This is the fixed part of a small outrunner motor on a drone's arm. It carries the wound stator and both shaft bearings. Datum: z = 0 at the arm's face, z up along the shaft; sizes in mm.

- Arm: 1.6 thick, pilot hole 7.25, three screws M1.6 x 4 from below at radius 5.7, the first at 0 degrees. The motor's wires pass through it at radius 5.7, 180 degrees. A silicone grommet, bore 1.9, for a 2.6 hole, lines their way through the base.
- Bearings: two of 2 x 5 x 2.5, at z = 0 to 2.5 and 9.5 to 12. The lower goes in from below, the upper from above.
- Stator: bore 6.44, glued to the base, from z = 5.7 to 11.7. Its windings hang down to z = 4.8 between radii 4.2 and 6.4.
- The turning bell, 18 across, begins at z = 5.5.
- Thrust 2.8 N, torque 0.034 N·m, up to 15,000 rpm; about 4 W of heat from the stator in hover.
- 2,000,000 a year.

At 15,000 rpm the bearing seats must be true to each other and to the stator, so the base is turned. Aluminium 6061-T6 also leads the stator's heat down into the rim.

A central tube, 6.4 mm outside, carries the stator on a shoulder at z = 5.7. Both bearing seats are 4.99 mm, for a light press. Between them the bore narrows to 4.2 mm, and the two steps of this land hold the bearings apart and take the thrust.

The base is 18 mm across, like the bell, and its rim stops at z = 4.9, 0.6 mm below it. Inside the rim the floor lies at z = 2.8, which leaves 2 mm under the windings for the wires. They leave by a 2.6 mm hole, where the grommet keeps them off the metal. The same 2.8 mm floor holds the three M1.6 threads. A 7 mm spigot below centres the motor in the arm. Two grooves run round the rim.

The model, in build123d:

```python
"""Motor base."""

import functools
import math
from build123d import *

TAP_D = 1.6  # M1.6 x 0.35
MOTOR_R, RIB, GROOVE = 9, 1.2, 0.6
BASE_H, BASE_FLOOR, SPIGOT_D, TUBE_D, TUBE_TOP = 4.9, 2.8, 7, 6.4, 12
BEARING_D = 5
BEARING_W = 2.5
BEARING_ZS = (0, 9.5)
STATOR_Z = 5.7
MOTOR_SCREW_R = 5.7
WIRE_HOLE = 2.6
ADD = Mode.ADD
CUT = Mode.SUBTRACT


def tan(angle):
    return math.tan(math.radians(angle))


def polar(r, angle):
    return r * math.cos(math.radians(angle)), r * math.sin(math.radians(angle))


def outline(points, depth=0, inset=0, plane=Plane.XY):
    """A sketch: the polygon through (x, y, corner radius), drawn in by inset."""
    spots = [Vector(p[0], p[1]) for p in points]
    after = spots[1:] + spots[:1]
    hand = math.copysign(1, sum(a.cross(b).Z for a, b in zip(spots, after)))
    ways = [(b - a).normalized() for a, b in zip(spots, after)]
    corners = []
    for point, spot, come, go in zip(points, spots, ways[-1:] + ways, ways):
        spot += Vector(0, 0, hand).cross(come + go) * (inset / (1 + come.dot(go)))
        turn = math.atan2(come.cross(go).Z, come.dot(go))
        if len(point) > 2 and point[2]:
            r = max(point[2] - inset * math.copysign(1, turn * hand), 0.2)
            reach = r * math.tan(abs(turn) / 2)
            corners.append([spot - come * reach, spot + (go - come).normalized() * r * (1 / math.cos(turn / 2) - 1), spot + go * reach])
        else:
            corners.append([spot])
    edges = []
    for corner, following in zip(corners, corners[1:] + corners[:1]):
        edges += [Edge.make_three_point_arc(*corner)] if len(corner) > 1 else []
        edges.append(Edge.make_line(corner[-1], following[0]))
    return plane.offset(depth) * Face(Wire(edges))


def pegs(spots, d, start, end, draft=0, plane=Plane.XY, mode=ADD):
    """Feature: round bosses or holes of diameter d at start, narrowing toward end by the draft."""
    made, length = [], abs(end - start)
    for x, y in spots:
        seat = Plane(plane.from_local_coords((x, y, start)), plane.x_dir, plane.z_dir * math.copysign(1, end - start))
        made.append(Solid.make_cone(d / 2, d / 2 - length * tan(draft), length, seat) if draft else Solid.make_cylinder(d / 2, length, seat))
    return add(made, mode=mode) if BuildPart._get_context(log=False) else Part() + made


def peg(d, start, end, draft=0, at=(0, 0), plane=Plane.XY, mode=ADD):
    return pegs([at], d, start, end, draft, plane, mode)


def turned(points, inset=0, mode=ADD):
    """Feature: the section through (r, z) revolved about z."""
    return revolve(outline(points, inset=inset, plane=Plane.XZ), Axis.Z, mode=mode)


MOTOR_SCREWS = [polar(MOTOR_SCREW_R, 120 * k) for k in range(3)]
SPIGOT_H, LAND_D, SHOULDER_D, BASE_RIM, LEAD, GROOVE_DEEP = 0.7, 4.2, 7.4, 1.3, 0.2, 0.5
BEARING_SEAT_D, LAND = BEARING_D - 0.01, (BEARING_ZS[0] + BEARING_W, BEARING_ZS[1])  # the land between the bearings takes the thrust
BASE_GROOVES = [RIB + 0.1 + k * (RIB + GROOVE) for k in range(2)]


@functools.cache
def make_motor_base():
    ribs = [p for z in BASE_GROOVES for p in ((MOTOR_R, z), (MOTOR_R - GROOVE_DEEP, z), (MOTOR_R - GROOVE_DEEP, z + GROOVE), (MOTOR_R, z + GROOVE))]
    with BuildPart() as base:
        turned([(BEARING_SEAT_D / 2 + LEAD, -SPIGOT_H), (SPIGOT_D / 2 - 0.3, -SPIGOT_H), (SPIGOT_D / 2, 0.3 - SPIGOT_H), (SPIGOT_D / 2, 0), (MOTOR_R, 0), *ribs, (MOTOR_R, BASE_H), (MOTOR_R - BASE_RIM, BASE_H),
                (MOTOR_R - BASE_RIM, BASE_FLOOR), (SHOULDER_D / 2, BASE_FLOOR), (SHOULDER_D / 2, STATOR_Z), (TUBE_D / 2, STATOR_Z), (TUBE_D / 2, TUBE_TOP - LEAD), (TUBE_D / 2 - LEAD, TUBE_TOP),
                (BEARING_SEAT_D / 2 + LEAD, TUBE_TOP), (BEARING_SEAT_D / 2, TUBE_TOP - LEAD), (BEARING_SEAT_D / 2, LAND[1]), (LAND_D / 2, LAND[1]),
                (LAND_D / 2, LAND[0]), (BEARING_SEAT_D / 2, LAND[0]), (BEARING_SEAT_D / 2, LEAD - SPIGOT_H)])
        pegs(MOTOR_SCREWS, TAP_D, 0, BASE_FLOOR, mode=CUT)
        peg(WIRE_HOLE, 0, BASE_FLOOR, at=(-MOTOR_SCREW_R, 0), mode=CUT)
    return base.part


result = make_motor_base()
```
